Link between the shoulder bend (axis y) and the upper-arm roll (axis x) of a table-top robot. Datum: where the axes cross.

- Bend hub: 32 mm, y 18.75 to 29.75; M2.5 threads at y 24.25, ±z. Flutes at 0, 50, 130, 180 and 270° from +z toward +x.
- Roll hub: 32 mm, x 55 to 44; threads at x 49.5, ±z. Same angles, toward +y.
- Flutes: radius 4, depth 1.2.
- In front of each hub a 35 mm nose turns.
- Cover ring: 47 mm, butting at x 59.5, with a 40 x 1.5 mm spigot.
- A lead coupler, 14 x 15 x 7.5 mm, is bonded with its back at y 42.75. A plug of 11 x 4.5 mm must pass from there to the roll hub.
- The previous link's 46 mm barrel lies beyond y −0.25; swing −65 to 115°.
- Loads: 2.3 N m held, 2.6 N m while speeding up, 4.8 N m peak. 200 a year, indoors.

Both joints bring their hubs into this link, so it holds no motor and can stay short. It is printed in PA12 as one painted shell; the inner passage between its two sockets would be hard to mould or mill.

The barrel is 46 mm across and ends in a closed dome. Inside the dome I leave a flat at y 42.75 for the coupler, so the wall there is up to 3.75 mm thick instead of the usual 2 mm. A 12 mm wide way runs from the bend hub down into the tube and lets the 11 mm plug through.

The tube widens to 47 mm to meet its ring, with an 11 mm blend at the barrel. Five lobes in each socket carry 4.8 N m at about 5 MPa. Finished, they are a 0.02 mm press in the flutes, which neither print nor paint can hold, so I draw them with 0.3 mm of stock: broach it off after painting. Only then drill the screws' countersinks, 5.65 mm from each hub's seat and so 0.15 mm further in than the threads, so that the cones draw the link home. The model is the shape to print and leaves the countersinks out; with `LOBE_STOCK` at 0 it shows the finished link, countersinks included. Both recesses are 36 mm wide, which leaves the turning noses 0.5 mm. The side toward the previous link is scooped out 25 mm from the axis, 2 mm clear of its barrel.

The model, in FreeCAD:

```python
"""Shoulder yoke."""

import math
import FreeCAD as App
import Part
from FreeCAD import Vector

J3_SEAM = 64
WALL = 2
GAP, SEAM, RIM, PLAY = 0.5, 0.3, 1, 0.3  # running gap, edge break at a seam, radius of a scoop's rim, play of a printed socket
SHOULDER_D = 52
ARM_D = 47
RING_W = 4
BARREL_D, BARREL_L, DOME_EDGE, DOME_CROWN = 46, 46.5, 13, 60  # the length is taken from the joint's middle
CAP_D = 25
YOKE_TUBE = [(0, 22), (28, 23.2), (J3_SEAM - GAP - RING_W, ARM_D / 2)]
SHOULDER_SCOOP = (25, 30)
SCOOP_SLOPE = 0.2
YOKE_BLEND = 11
LEAD = 0.5
FLUTE_R = 4
FLUTE_DEPTH = 1.2
FLUTES = (0, 50, 130, 180, 270)
LOBE_PRESS = 0.02
LOBE_STOCK = 0.3  # printed on the lobes, and broached off after painting
CHIP_ROOM = 0.7
NOSE_D = 35
NOSE_L = 17.5
SETBACK = 10  # the carrier of a roll joint lies so far inside its link
HUB_D = 32
HUB_TOP = 30
FLANGE_Z, RING_SPIGOT = 1.5, (40, 1.5)  # a hub's flange ends so far above the carrier; diameter and length of a seam ring's spigot
HUB_NOTCH, PLUG_WAY = (6, 20), 12  # the lead leaves a hub sideways: width and floor; width in the link
COUPLER_Z = 43

X, Y, Z = Vector(1, 0, 0), Vector(0, 1, 0), Vector(0, 0, 1)


def polar(r, angle):
    return r * math.cos(math.radians(angle)), r * math.sin(math.radians(angle))


def frame(origin, z, x):
    return App.Placement(origin, App.Rotation(x, z.cross(x), z, "ZXY"))


def placed(shape, place):
    return shape.transformed(place.toMatrix())


def rod(d, z0, z1):
    return Part.makeCylinder(d / 2, z1 - z0, Vector(0, 0, z0))


def prism(corners, z0, z1):
    points = [Vector(x, y, z0) for x, y in corners]
    return Part.Face(Part.makePolygon(points + points[:1])).extrude(Vector(0, 0, z1 - z0))


def turned(profile):
    """A solid of revolution about z through (radius, z) corners."""
    points = [Vector(r, 0, z) for r, z in profile]
    return Part.Face(Part.makePolygon(points + points[:1])).revolve(Vector(0, 0, 0), Z, 360)


def link_lobes(mouth, end):
    """Round bars with a lead-in that reach FLUTE_DEPTH into the hub's diameter."""
    r = FLUTE_R + LOBE_PRESS + LOBE_STOCK
    bar = turned([(0, mouth), (r - LEAD, mouth), (r, mouth + LEAD), (r, end), (0, end)])
    bar.translate(Vector(HUB_D / 2 - FLUTE_DEPTH + FLUTE_R, 0, 0))
    return [bar.rotated(Vector(0, 0, 0), Z, a) for a in FLUTES]


def seam_edges(shape, first, second):
    """The edges along which two bodies meet."""
    skins = first.Shells[0], second.Shells[0]
    found = []
    for e in shape.Edges:
        middle = Part.Vertex(e.valueAt(sum(e.ParameterRange) / 2))
        if all(skin.distToShape(middle)[0] < 0.01 for skin in skins):
            found.append(e)
    return found


def blended(first, second, radius):
    both = first.fuse(second).Solids[0]
    return both.makeFillet(radius, seam_edges(both, first, second))


def hub_socket(start):
    """Room for a hub in a link whose face lies at z = start."""
    flange, seat = NOSE_D / 2 + GAP, NOSE_L + FLANGE_Z
    r, top = (HUB_D + PLAY) / 2, HUB_TOP + PLAY
    room = turned([(0, start), (flange, start), (flange, seat), (r + SEAM, seat), (r, seat + SEAM), (r, top), (0, top)])
    return room.cut(link_lobes(seat + PLAY, top - CHIP_ROOM))


def large_hub_socket(start):
    if start > GAP:
        extra = rod(RING_SPIGOT[0] + PLAY, start, start + RING_SPIGOT[1] + PLAY)  # rebate for the seam ring
    else:  # the way for lead and plug, from the hub's notch down into the tube
        floor, r = HUB_NOTCH[1], BARREL_D / 2
        way = [(0, NOSE_L - 1), (r + 3, NOSE_L - 1), (r + 3, floor - 1), (HUB_D / 2, floor + 8), (0, floor + 8)]
        extra = placed(prism(way, -PLUG_WAY / 2, PLUG_WAY / 2), frame(Vector(0, 0, 0), X, Y))
    return [hub_socket(start), extra]


J2_HUB = frame(Vector(0, -GAP / 2, 0), Y, Z)
J3_HUB = frame(Vector(J3_SEAM + SETBACK, 0, 0), -X, Z)


def barrel(wall):
    """The barrel of a bend joint, with a dome at each end."""
    r, end, crown, edge = BARREL_D / 2 - wall, BARREL_L - wall, DOME_CROWN - wall, DOME_EDGE - wall
    # centres of the crown and of the rounded edge, and the angle at which their arcs meet
    crown_y = end - crown
    edge_x = r - edge
    rise = math.sqrt((crown - edge) ** 2 - edge_x ** 2)
    edge_y = crown_y + rise
    angle = math.degrees(math.atan2(rise, edge_x))

    def on_crown(a):
        x, y = polar(crown, a)
        return x, crown_y + y

    def on_edge(a):
        x, y = polar(edge, a)
        return edge_x + x, edge_y + y

    outline = [(0, end), on_crown((90 + angle) / 2), on_crown(angle), on_edge(angle / 2), (r, edge_y)]
    upper = [Vector(-x, y, 0) for x, y in outline]
    lower = [Vector(-x, -y, 0) for x, y in outline]
    curves = [
        Part.Arc(*upper[:3]),
        Part.Arc(*upper[2:]),
        Part.LineSegment(upper[4], lower[4]),
        Part.Arc(lower[4], lower[3], lower[2]),
        Part.Arc(lower[2], lower[1], lower[0]),
        Part.LineSegment(lower[0], upper[0]),
    ]
    return Part.Face(Part.Wire([c.toShape() for c in curves])).revolve(Vector(0, 0, 0), Y, 360)


def tube(rows, wall):
    wires = [placed(Part.Wire(Part.makeCircle(r - wall)), frame(Vector(x, 0, 0), X, Y)) for x, r in rows]
    return Part.makeLoft(wires, True, False, False, 8)


def scoop(distance, tilt, wall):
    """What is cut from a link to let its neighbour swing."""
    near, far = GAP / 2 + wall, -60
    corners = [(-70, near), (distance + wall, near), (distance + wall + 60 * SCOOP_SLOPE, far), (-70, far)]
    block = prism(corners, -80, 80)
    corner = Vector(*corners[1], 0)
    block = block.makeFillet(2 + wall, [e for e in block.Edges if e.CenterOfMass.distanceToPoint(corner) < 0.01])
    return block.rotated(Vector(0, 0, 0), Y, tilt)


def knuckle(rows, blend, swing):
    """The outside and the room of a link at a bend joint."""
    mouth_x = rows[-1][0]
    skin = blended(barrel(0), tube(rows, 0), blend)
    mouth = [e for e in skin.Edges if abs(e.CenterOfMass.x - mouth_x) < 0.01]
    whole, hollow = skin.makeChamfer(SEAM, mouth), scoop(*swing, 0)
    skin = whole.cut(hollow).Solids[0]
    skin = skin.makeFillet(RIM, seam_edges(skin, whole, hollow))
    return skin, barrel(WALL).fuse(tube(rows, WALL)).cut(scoop(*swing, WALL))


HUB_SLEEVE, BEND_HUB_SLEEVE = rod(SHOULDER_D + 4, SETBACK, HUB_TOP), rod(BARREL_D - 1, NOSE_L, HUB_TOP)
COUPLER_FLAT = rod(CAP_D + 9, COUPLER_Z, 50)
RING_FACE = SETBACK + GAP + RING_W  # of a link behind a large seam ring


def make_shoulder_yoke():
    part, room = knuckle(YOKE_TUBE, YOKE_BLEND, SHOULDER_SCOOP)
    for sleeve, place in ((BEND_HUB_SLEEVE, J2_HUB), (COUPLER_FLAT, J2_HUB), (HUB_SLEEVE, J3_HUB)):
        room = room.cut(placed(sleeve, place))
    part = part.cut(room)
    for place, start in ((J2_HUB, GAP), (J3_HUB, RING_FACE)):
        for body in large_hub_socket(start):
            part = part.cut(placed(body, place))
    return part


result = make_shoulder_yoke()
Part.show(result)
```
